- Covers the top, rear slope and back of a desk robot's body, 104 mm wide. One a year; indoors; wiped clean.
- Datum: front panel's face y 0, deck's top z 0, centre line x 0, robot's left +x.
- Outer line: level at z 155 from the front panel's back (y 1.2) to y 90, down at 34° to y 220, then upright to the deck. Two side frames support it.
- On the slope, four 7 mm collars of a stiffener below come up flush at x ±11, 11 and 27 mm down from the ridge. They take the phone bracket's screws.
- In the back: two 16 mm ultrasonic cans at x ±13, z 50, with a locating lug 4.7 mm high outside each, to x ±23.15.
- Rocker switch body 12.7 wide and 19 high at x 37, z 50.
- Charging socket nose 3.3 wide and 9 high at x -37, z 48, with M3 screws 10 mm above and below.

Three flat panels would put two glued seams across the most visible surface. One strip of 1.2 mm gloss ABS, laser-cut flat and bent hot, has none. It needs two bends, 34° at the ridge and 56° at the back, both with a 3 mm inside radius.

The phone bracket must not clamp thin sheet. The four slope holes are therefore 7.3 mm, so the collars pass through and take the screws' force themselves. They also locate the roof.

The back's openings are cut in the flat with the rest: 16.6 mm for the cans, with notches for the lugs; 13 x 19.3 mm for the rocker switch to snap into; and a slot with 0.3 mm clearance round the charging nose, between two 3.4 mm screw holes.

The model, in CadQuery:

```python
"""Roof. Top, slope and back in one strip over the two frames; the origin lies under the front panel's face, in the plate's top."""

from math import cos, radians, sin, tan
import cadquery as cq

SIDES = (1, -1)  # left, right
M3_CLEAR = 3.4
TYRE_D = 68
AXLE_Z = TYRE_D / 2
CASE_H = 22
PLATE_T = 3
PLATE_Z = AXLE_Z + CASE_H / 2
DECK_Z = PLATE_Z + PLATE_T
SHELL_W, TOP_Z, TOP_D, SLOPE = 104, 203, 90, 34
SHELL_D = 220
WALL, BEND_R = 1.2, 3
KNEE_Z = TOP_Z - (SHELL_D - TOP_D) * tan(radians(SLOPE))
JOINT_PLAY = 0.3
ROCKER_X, ROCKER_Z, ROCKER_HOLE = 37, 98, (13, 19.3)
INLET_X = -37
INLET_Z = 96
INLET_PITCH = 20
INLET_NOSE = (9, 3.3)
CAN_D = 16
CAN_PITCH = 26
REAR_SONAR_Z = 98
CAN_HOLE, CAN_NOTCH = CAN_D + 0.6, (2, 5)  # the holder's lugs fill a notch beside each can
NECK_SCREWS = [(s * 11, d) for s in SIDES for d in (11, 27)]  # across, and down the slope from the ridge
COLLAR_D = 7

ON_SLOPE = cq.Plane(
    origin=(0, TOP_D, TOP_Z - DECK_Z),
    xDir=(1, 0, 0),
    normal=(0, sin(radians(SLOPE)), cos(radians(SLOPE))),
)
ON_BACK = cq.Plane(origin=(0, SHELL_D, -DECK_Z), xDir=(-1, 0, 0), normal=(0, 1, 0))


def can_holes():
    cans = (
        cq.Workplane(ON_BACK)
        .center(0, REAR_SONAR_Z)
        .rarray(CAN_PITCH, 1, 2, 1)
        .circle(CAN_HOLE / 2)
        .extrude(-WALL)
    )
    notches = (
        cq.Workplane(ON_BACK)
        .center(0, REAR_SONAR_Z)
        .rarray(CAN_PITCH + CAN_HOLE, 1, 2, 1)
        .rect(2 * CAN_NOTCH[0], CAN_NOTCH[1])
        .extrude(-WALL)
        .edges("|Y")
        .fillet(0.5)
    )
    return cans.union(notches)


def shell_block(inset=0):
    """The shell, from behind the front panel; with an inset, the room under the roof."""
    ridge = (TOP_D - inset * tan(radians(SLOPE / 2)), TOP_Z - DECK_Z - inset)
    knee = (SHELL_D - inset, KNEE_Z - DECK_Z - inset * tan(radians(45 - SLOPE / 2)))
    return (
        cq.Workplane("YZ", origin=(-SHELL_W / 2, 0, 0))
        .polyline([(WALL, ridge[1]), ridge, knee, (knee[0], 0), (WALL, 0)])
        .close()
        .extrude(SHELL_W)
        .edges("|X and (not <Y) and (not <Z)")
        .fillet(BEND_R + WALL - inset)
    )


def back_openings():
    """Sonar, rocker switch and charging socket, as seen from behind"""
    rocker = (
        cq.Workplane(ON_BACK)
        .center(-ROCKER_X, ROCKER_Z)
        .rect(*ROCKER_HOLE)
        .extrude(-WALL)
    )
    inlet = (
        cq.Workplane(ON_BACK)
        .center(-INLET_X, INLET_Z)
        .slot2D(INLET_NOSE[0] + 0.6, INLET_NOSE[1] + 0.6, 90)
        .extrude(-WALL)
    )
    inlet_screws = (
        cq.Workplane(ON_BACK)
        .center(-INLET_X, INLET_Z)
        .rarray(1, INLET_PITCH, 1, 2)
        .circle(M3_CLEAR / 2)
        .extrude(-WALL)
    )
    return can_holes().union(rocker).union(inlet).union(inlet_screws)


# for the stiffener's collars
collar_holes = (
    cq.Workplane(ON_SLOPE)
    .pushPoints(NECK_SCREWS)
    .circle((COLLAR_D + JOINT_PLAY) / 2)
    .extrude(-WALL)
)

roof = shell_block().cut(shell_block(WALL)).cut(collar_holes).cut(back_openings())

result = roof
```
